To ease one sore spot, the user pushes this part by hand into a hole in a wooden shoe form, where it must raise the leather by at least 5 mm for up to 48 hours, and later pulls it out again. The holes are 6 mm wide and 8 mm deep, drilled square to varnished wood that curves mainly in one direction, to a radius of about 15 mm at the tightest holes in the sides and about 60 mm at the flattest on top. One goes with each form, 30,000 a year, and it must not mark damp leather.

Leather wants a smooth bump, so the top is a dome, 16.5 mm across and 6 mm high. It is injection-moulded in polypropylene, which does not stain, and hollow with a 1.6 mm wall so that it does not sink. The rim is arched to a 28 mm radius, between the tightest wood and the flattest. At most holes it therefore touches at two opposite places, with gaps of up to about 1.2 mm between them, but the rim still takes the pressure and not the stem.

A solid round stem would be either loose or too tight as the drilled holes vary. I make it a thin tube, slightly oval at 6.1 × 5.9 mm with a 0.75 mm wall, which the hole springs toward round. It is 7.5 mm long, so it never bottoms, and its last millimetre tapers to find the hole. The stem has no undercut, so the mould simply parts at the rim.

CAD program (FreeCAD, mm):

```python
"""Round plug."""

import FreeCAD as App
import Part
from FreeCAD import Vector

ROUND_PLUG = (16.5, 16.5, 6)
PLUG_WALL = 1.6
PLUG_SKIRT = 1.5
SADDLE_R = 28
STEM_OVAL, STEM_WALL, STEM_DRAFT = (6.1, 5.9), 0.75, 0.12
STEM_ROWS = [(-7.5, -0.3), (-6.5, -0.04), (-3, 0), (0, 0)]  # height, and offset from the oval
STEM_L = -STEM_ROWS[0][0]


def saddle():
    """The rim's arch, a middle value for the wood at the different holes."""
    return Part.makeCylinder(
        SADDLE_R, 4 * SADDLE_R, Vector(2 * SADDLE_R, 0, -SADDLE_R), Vector(-1, 0, 0)
    )


def oval(z, offset):
    """A section of a plug's stem."""
    x_radius, y_radius = (size / 2 + offset for size in STEM_OVAL)
    return Part.Wire(Part.Ellipse(Vector(0, 0, z), x_radius, y_radius).toShape())


def dome(x, y, z):
    """Half an ellipsoid, standing on the bottom of the skirt."""
    ball = Part.makeSphere(1, Vector(0, 0, 0), Vector(0, 0, 1), 0, 90, 360)
    return ball.transformGeometry(
        App.Matrix(x, 0, 0, 0, 0, y, 0, 0, 0, 0, z, -PLUG_SKIRT, 0, 0, 0, 1)
    )


def make_plug(length, width, height):
    """A hollow dome on a tubular stem. The origin is the crest of the rim's arch."""
    outside, ceiling = (length / 2, width / 2, height + PLUG_SKIRT), height - PLUG_WALL
    stem = Part.makeLoft(
        [oval(*row) for row in (*STEM_ROWS, (ceiling, STEM_DRAFT))], True, True
    )
    bore = Part.makeLoft(
        [oval(-STEM_L, -STEM_WALL), oval(ceiling, -STEM_WALL - STEM_DRAFT)], True
    )

    plug = dome(*outside).cut(dome(*(size - PLUG_WALL for size in outside)))
    plug = plug.cut(saddle()).fuse(stem)

    # The seam between the stem and the inside of the dome
    seam = [
        edge
        for edge in plug.Edges
        if ceiling / 2 < edge.BoundBox.ZMin <= edge.BoundBox.ZMax < ceiling - 0.1
    ]
    return plug.makeFillet(PLUG_WALL / 4, seam).cut(bore)


result = make_plug(*ROUND_PLUG)
Part.show(result)
```
